Two counting arms turn on the hub boss that carries a dividing head's hole plate. They need a light drag, so that they stay where the hand leaves them, and they must come off without tools when the plate is changed.

Heights are from the plate's face. The upper arm's ring, 34 mm across, has its top at 5.0 mm. The boss is 19.96 mm in diameter, with a groove of 17 mm root diameter between 4.85 and 8.0 mm. Stay within 23 mm of the boss's axis, clear of the index pin. The crank passes at 14 mm. The screw that joins the arms stands 20 mm from the axis; its 9 mm washer lies on the ring and its head reaches 8.8 mm.

The part sees oil, chips and many small movements. Supply 1,500 a year.

A bowed fork does both jobs: it grips the boss groove and presses the rings down. I cut it by laser from 0.4 mm spring steel and bend it.

The middle stands 3.0 mm high over its upper face, filling the space between the ring at 5.0 and the groove's upper wall at 8.0. From there both ends slope down at 20° to bear on the ring. Toward the lip the flat ends 8.0 mm from the axis, so the lip's bend touches down at 15.54 mm. It lies on the ring over its whole 12 mm width: its corners are √(15.54² + 6²) = 16.7 mm from the axis, and the ring's edge is at 17.0 mm. A flat that ran to 9.5 mm would put the bend at 17.04 mm, just past the edge, and that end would ride on the edge alone. The fork's throat is 16.8 mm and opens into a 17.2 mm hole, so it snaps over the 17 mm groove from the side and stays there.

The far end turns up into a 12 mm wide lip for a finger to push or pull. The clip goes on with its mouth toward the arms' screw, which keeps the lip clear of it. Inside bend radii are 2 mm, five thicknesses, to keep the strip from cracking. It is drawn as fitted; how much higher the free bow stands sets the drag, and that is still to be tested.

The part in build123d (millimetres):

```python
"""Sector clip, as fitted. Z = 0 is the top of the upper arm's ring, 5.0 mm above the plate's face; the boss's axis is X = Y = 0."""

from math import radians, tan
from build123d import *

Z = Vector(0, 0, 1)
HUB_T = 10.5
BOSS_D = 20
CLIP_GROOVE = 17
CLIP_Z = 24.5
PLATE_T = 6
SECTOR_Z = HUB_T + PLATE_T
SECTOR_T = 2.5
CLIP_T, CLIP_BEND_R, CLIP_FLAT, CLIP_SLOPE, CLIP_LIP, CLIP_THROAT = 0.4, 2, (-4.5, 8), 20, 5, 16.8  # its fork
CLIP_RISE = CLIP_Z - SECTOR_Z - 2 * SECTOR_T - CLIP_T
CLIP_RUN = CLIP_RISE / tan(radians(CLIP_SLOPE))
CLIP_SIDE = [(CLIP_FLAT[0] - CLIP_RUN, 0), (CLIP_FLAT[0], CLIP_RISE), (CLIP_FLAT[1], CLIP_RISE), (CLIP_FLAT[1] + CLIP_RUN + 0.4, -0.15),
             (CLIP_FLAT[1] + CLIP_RUN + CLIP_LIP, (CLIP_LIP - 0.4) * tan(radians(CLIP_SLOPE)) - 0.15)]


def clip_plan(stations):
    half = list(zip(stations, (12.5, 15, 14, 6, 6)))
    with BuildSketch() as plan:
        Polygon(*[(x, -y) for x, y in half], *half[::-1], align=None)
        Circle(CLIP_GROOVE / 2 + 0.1, mode=Mode.SUBTRACT)
        Rectangle(CLIP_GROOVE, CLIP_THROAT, align=(Align.MAX, Align.CENTER), mode=Mode.SUBTRACT)
        fillet(plan.vertices().group_by(Axis.X)[0] + plan.vertices().group_by(Axis.X)[-1], 1)
    return plan.sketch


with BuildPart() as clip:
    with BuildSketch(Plane.XZ):
        with BuildLine():
            FilletPolyline(*[(x, z + CLIP_T / 2) for x, z in CLIP_SIDE], radius=CLIP_BEND_R + CLIP_T / 2)
        trace(line_width=CLIP_T)
    extrude(amount=BOSS_D, both=True)
    extrude(clip_plan([x for x, z in CLIP_SIDE]), BOSS_D, Z, both=True, mode=Mode.INTERSECT)

result = clip.part
```
